We need the piece that holds a thruster's motor pod under a survey boat and shrouds its propeller. Measure from the shaft's axis, and along it aft from station 0.

The hull's flat underside is 61 mm above the axis. The pod is 60 mm in diameter up to station 88, then tapers. Two M6 bolts come down from inside the hull into the pod at stations -12 and 78, and clamp your piece between them. A 7 mm motor lead passes at station 13; it leaves the pod through a 10 mm penetrator, which stands 6.1 mm out of the pod. The propeller is 100 mm in diameter, with its hub from 109 to 135. A flat guard goes ahead of it and another behind, each held by four 4.2 mm tapping screws on a 119 mm circle, at 45 degrees.

The ground is 73 mm below the axis; stay 10 mm clear of it. The motor's peak torque is 2 N m. The piece lives in fresh water and sun. Sixty a year.

Saddle, strut and nozzle want to be one piece, so that the propeller runs true to its shroud. That shape has undercuts in several directions, and sixty a year don't pay for a mould with slides. I print it in PETG, filled solid, so that there are no hollows for water.

The strut is 22 mm wide, which leaves 5.5 mm beside the 11 mm hole for the lead, and it narrows to 8 mm at the tail. Its underside is hollowed to the pod's 30 mm radius, so the two bolts press it evenly between hull and pod.

The nozzle runs from station 100 to 156 and covers the whole propeller. Its throat is 102.6 mm, a gap of 1.3 mm at the blade tips, and it flares towards the front. It is 117 mm outside, which leaves 14.5 mm to the ground. Four ribs of 11 mm run its full length, with 3.6 mm pilot holes right through that take the screws of both guards.

The part in CadQuery (millimetres):

```python
"""Duct. Nozzle, pylon and saddle in one, with four ribs for the grilles' screws.

Z runs aft along the shaft's axis from station 0, and +Y is up.
"""

import math
import cadquery as cq

COUNTER_Z = 134
CLEAR = {3: 3.4, 4: 4.5, 5: 5.5, 6: 6.6, 8: 9, 12: 12.5, 16: 16.5, 20: 20.5}


def outline(work, points):
    """A closed wire through corners (u, v); a third number rounds the corner."""
    for i, (a, b, c) in enumerate(zip(points[-1:] + points[:-1], points, points[1:] + points[:1])):
        corner, size = cq.Vector(*b[:2]), b[2] if len(b) > 2 else 0
        back, on = (cq.Vector(*a[:2]) - corner).normalized(), (cq.Vector(*c[:2]) - corner).normalized()
        half = back.getAngle(on) / 2
        cut = size / math.tan(half)
        start, end = corner + back * cut, corner + on * cut
        work = work.lineTo(start.x, start.y) if i else work.moveTo(start.x, start.y)
        if size:
            middle = corner + (back + on).normalized() * (size / math.sin(half) - size)
            work = work.threePointArc((middle.x, middle.y), (end.x, end.y))
    return work.close()


def half_section(points):
    """Half of a round piece, (radius, z), to be revolved about Z."""
    return outline(cq.Workplane("XZ"), points)


POD_Z = 73
POD_R = 30
POD_BOLTS, POD_LEAD = (-12, 78), 13  # along the pod
PROP_R = 50
POD_TAPER = 88
PENETRATOR_D = 10
DUCT_V = (100, 156)
GRILLE_R = 59.5
GRILLE_PILOT = 3.6

top, bore, (front, rear) = COUNTER_Z - POD_Z, PROP_R + 1.5, DUCT_V

pylon = outline(
    cq.Workplane("XZ", origin=(0, top, 0)),
    [(-11, -26, 10.5), (11, -26, 10.5), (11, 115, 60), (4, rear), (-4, rear), (-11, 115, 60)],
).extrude(top - 20)
room = half_section(
    [(0, -30), (POD_R, -30), (POD_R, POD_TAPER - 3), (bore, front + 3), (bore, rear + 4), (0, rear + 4)]
).revolve(360, (0, 0, 0), (0, 1, 0))
nozzle = half_section(
    [(bore - 0.2, rear), (bore + 4, rear), (bore + 7, 122, 100), (bore + 7, front, 2), (bore + 2, front, 2), (bore - 0.2, 116, 40)]
).revolve(360, (0, 0, 0), (0, 1, 0))

screws = cq.Workplane("XY", origin=(0, 0, front)).polarArray(GRILLE_R, 45, 360, 4)
ribs = screws.circle(5.5).extrude(rear - front, combine=False)
pilots = screws.circle(GRILLE_PILOT / 2).extrude(rear - front, combine=False)

bolts = (
    cq.Workplane("XZ", origin=(0, top, 0))
    .pushPoints([(0, v) for v in POD_BOLTS])
    .circle(CLEAR[6] / 2)
    .extrude(top - 20)
)
lead = (
    cq.Workplane("XZ", origin=(0, top, 0))
    .center(0, POD_LEAD)
    .circle((PENETRATOR_D + 1) / 2)
    .extrude(top - 20)
)

result = pylon.cut(room).union(nozzle).union(ribs).cut(pilots).cut(bolts).cut(lead)
```
